- Closes a side brush's gearcase from above, carries its motor, and guides the upper end of the brush shaft.
- Datum: brush axis at the case rim. y points toward the motor, z up.
- Case rim: a belt round radius 17.7 at the axis and 13.6 at y 32.25; wall 1.5.
- Brush shaft: nylon, 5 diameter from z -0.2 to 2, with a shoulder of 7.5 below. 150 rpm, up to 8 N sideways.
- Idler: 2 mm pin at y 18, ending at z 2; its gear's top at z -0.5.
- Motor: axis at y 32.25, 45 g, 32 diameter. Pilot 6.4 x 1.6; M2.5 holes at x ±8.5, which a screw may enter by 2 mm at most. Stock screws are 4 long.
- Chassis posts with 2.0 pilot holes at x ±21, y 19, top at z 0.
- Two per robot, 200,000 a year; greased inside.

Since the nylon shaft runs directly in this plate, the material is acetal, and a separate upper bearing is saved. The hole is 5.2 over a length of 2 mm. At 8 N the pressure is 8 / (5 x 2) = 0.8 MPa, which is low for this pair.

The plate is 2 thick and follows the case rim. Two ears reach the chassis posts, so the same two screws close the case and hold the drive down.

Under the motor screws, small pads bring the thickness to 2.4. A 4 mm screw then enters the motor by 1.6 and cannot touch its winding. A 6.6 hole centres the motor's pilot.

A lip 1.2 deep fits inside the case wall with 0.15 of play, at the two ends only, and keeps the plate from turning about the idler's pin. The pin's upper end stands in a 2.05 hole, whose play of 0.025 a side is much less than the lip's, so it is the pin that lines up the motor with the gears below. A boss 0.3 high keeps the idler from climbing its pin.

The model, in build123d:

```python
"""Brush cover. Here z counts from the floor, so the case rim, z 0 in the brief, lies at TRAY_TOP."""

from math import acos, atan2, cos, degrees, hypot, radians, sin
from build123d import *

ADD = Mode.ADD
CUT = Mode.SUBTRACT
SIDES = (1, -1)  # left, right


def step(start, length, angle):
    return start[0] + length * cos(radians(angle)), start[1] + length * sin(radians(angle))


def pair(*points):
    """The points on the left side, and their mirror images on the right."""
    return [(s * x, y) for x, y in points for s in SIDES]


WALL = 2
CLEAR = 2.9
MODULE = 0.5
PINION_TEETH = 12
GEAR_TEETH = 48
BRUSH_PINION_TEETH = 9
BRUSH_TEETH = 60
PIN_D = 2
MOTOR_HOLES = 17
MOTOR_SEAT = 2.4  # thickness under the motor's screws, which then enter it by 1.6
IDLER_Y = MODULE * (BRUSH_TEETH + PINION_TEETH) / 2
BRUSH_MOTOR_Y = IDLER_Y + MODULE * (GEAR_TEETH + BRUSH_PINION_TEETH) / 2
TRAY_TOP = 31.5
BRUSH_EAR = (21, 19)


def disc(d, x=0, y=0):
    return discs(d, [(x, y)])


def discs(d, points):
    with BuildSketch() as sketch:
        with Locations(*points):
            Circle(d / 2)
    return sketch.sketch


def rect(x0, x1, y0, y1, r=0):
    return poly([(x0, y0), (x1, y0), (x1, y1), (x0, y1)], r)


def poly(points, r=0):
    """A polygon with corner radius r; a third number gives one corner its own."""
    turn = sum(a[0] * b[1] - b[0] * a[1] for a, b in zip(points, points[1:] + points[:1]))
    with BuildSketch() as sketch:
        Polygon(*[p[:2] for p in (points if turn > 0 else points[::-1])], align=None)
        for p in points:
            if radius := p[2] if len(p) > 2 else r:
                fillet(sketch.vertices().sort_by_distance((p[0], p[1], 0))[0], radius)
    return sketch.sketch


def belt(*circles):
    """The outline of a belt round circles (x, y, r), given anticlockwise."""
    normal = [degrees(atan2(b[1] - a[1], b[0] - a[0]) - acos((a[2] - b[2]) / hypot(b[0] - a[0], b[1] - a[1]))) for a, b in zip(circles, circles[1:] + circles[:1])]
    with BuildSketch() as sketch:
        with BuildLine():
            for k, (a, b) in enumerate(zip(circles, circles[1:] + circles[:1])):
                wrap = (normal[k] - normal[k - 1]) % 360
                ThreePointArc(*(step(a, a[2], normal[k] - wrap * part) for part in (1, 0.5, 0)))
                Line(step(a, a[2], normal[k]), step(b, b[2], normal[k]))
        make_face()
    return sketch.sketch


def prism(sketch, z0, z1, draft=0):
    """The sketch at height z0, drawn up or down to z1, and narrower there by the draft."""
    way = Vector(0, 0, 1 if z1 > z0 else -1)
    with BuildPart():
        solids = extrude(Pos(0, 0, z0) * sketch, amount=abs(z1 - z0), dir=way, mode=Mode.PRIVATE).solids()
    if draft:
        walls = lambda solid: [face for face in solid.faces() if abs(face.normal_at().Z) < 0.5]
        solids = [solid.draft(walls(solid), Plane((0, 0, z0), z_dir=way), draft) for solid in solids]
    return Part(solids)


def rise(sketch, z0, z1, draft=0, mode=ADD):
    add(prism(sketch, z0, z1, draft).solids(), mode=mode)


def sink(sketch, z0, z1, draft=0):
    rise(sketch, z0, z1, draft, CUT)


def tray_plan(inset=0):
    return belt((0, 0, 17.7 - inset), (0, BRUSH_MOTOR_Y, 13.6 - inset))


x, y = BRUSH_EAR
with BuildPart() as cover:
    rise(tray_plan() + belt((-x, y, 3.6), (x, y, 3.6)), TRAY_TOP, TRAY_TOP + WALL)
    rise((tray_plan(1.65) - tray_plan(2.75)) & (rect(-20, 20, -20, 3) + rect(-7, 7, BRUSH_MOTOR_Y, 60)), TRAY_TOP, TRAY_TOP - 1.2)
    rise(disc(5, 0, IDLER_Y), TRAY_TOP, TRAY_TOP - 0.3)
    rise(discs(5.2, pair((MOTOR_HOLES / 2, BRUSH_MOTOR_Y))), TRAY_TOP, TRAY_TOP + WALL - MOTOR_SEAT)
    sink(disc(5.2) + disc(PIN_D + 0.05, 0, IDLER_Y) + disc(6.6, 0, BRUSH_MOTOR_Y) + discs(2.7, pair((MOTOR_HOLES / 2, BRUSH_MOTOR_Y))) + discs(CLEAR, pair(BRUSH_EAR)), TRAY_TOP - 1, TRAY_TOP + WALL)

result = cover.part
```
